Twelve beakers, 65 mm across, stand on the floor of a round tray 416 mm wide, and this part keeps them upright and in place from above. Their centres lie on a radius of 165 mm at 30° steps. It rests on a ring wall, 225 mm outside and 10.8 mm thick, whose upper end is 41 mm above the tray's floor and has three M4 threads at a radius of 107.1 mm, each in line with a beaker. In the middle, a carrying knob 69 mm across is gripped by hand at just this height. Users drop beakers in without looking, and spill dilute acid and rinse water; 400 are needed a year.

A flat plate with holes is enough, because the beakers' weight rests on the tray. I rout it from 5 mm PVC sheet, which stands the spills and needs no coating.

The twelve holes are 66, which gives each beaker 1 mm of play. At this pitch 19 mm of plate remain between neighbours. The outside is 414, just within the tray, and leaves a 9 mm rim beyond the holes.

The middle is open to 140, so fingers have 35 mm all round the knob. Material still covers the ring wall, where three countersunk M4 holes take flush screws.

Every opening has a 1 mm chamfer on top, which leads a beaker in, and the outer rim is rounded by 2 for the hands. All of this is cut from the upper side.

The model, in OpenSCAD:

```openscad
// Spare top. Its underside, which lies on the ring wall 41 above the tray's floor, is at z = 0.

$fn = 96;
eps = 0.01;

CLEARANCE = 4.5;  // ISO 273 medium, M4
SUNK_HEAD = 2.24;  // ISO 10642 head, in thread diameters

RACK_POSE = 8;  // degrees from +Y to the first beaker's hole
RACK_OPENING = 140;
RACK_ROUND = 2;
RACK_LEAD_IN = 1;
SPARE_R = 207;
SPARE_TOP_T = 5;
SPARE_ROW = 165;  // radius of the circle of beakers
SPARE_HOLE = 66;
SPARE_RING = [225, 10.8];  // PVC pipe: diameter, wall
SPARE_SCREWS = (SPARE_RING[0] - SPARE_RING[1]) / 2;
SCREW = 4;
SCREW_SINK = SUNK_HEAD * SCREW;  // diameter of the countersink

module circle_of(r, count, first = 0) {
    for (k = [0 : count - 1])
        rotate([0, 0, first + 360 * k / count])
            translate([r, 0, 0])
                children();
}

// Disc with its upper rim rounded
module disc() {
    rotate_extrude($fn = 360)
        polygon(concat(
            [[0, 0], [SPARE_R, 0]],
            [for (a = [0 : 10 : 90])
                [SPARE_R - RACK_ROUND + RACK_ROUND * cos(a),
                 SPARE_TOP_T - RACK_ROUND + RACK_ROUND * sin(a)]],
            [[0, SPARE_TOP_T]]
        ));
}

// Through hole, widened at 45 degrees to the diameter mouth at the top face
module opening(d, mouth) {
    lead = (mouth - d) / 2;
    translate([0, 0, -eps])
        cylinder(d = d, h = SPARE_TOP_T + 2 * eps);
    translate([0, 0, SPARE_TOP_T - lead])
        cylinder(r1 = d / 2, r2 = mouth / 2 + eps, h = lead + eps);
}

difference() {
    disc();
    opening(RACK_OPENING, RACK_OPENING + 2 * RACK_LEAD_IN, $fn = 180);
    circle_of(SPARE_ROW, 12, 90 + RACK_POSE)
        opening(SPARE_HOLE, SPARE_HOLE + 2 * RACK_LEAD_IN);
    circle_of(SPARE_SCREWS, 3, 90 + RACK_POSE)
        opening(CLEARANCE, SCREW_SINK);
}
```
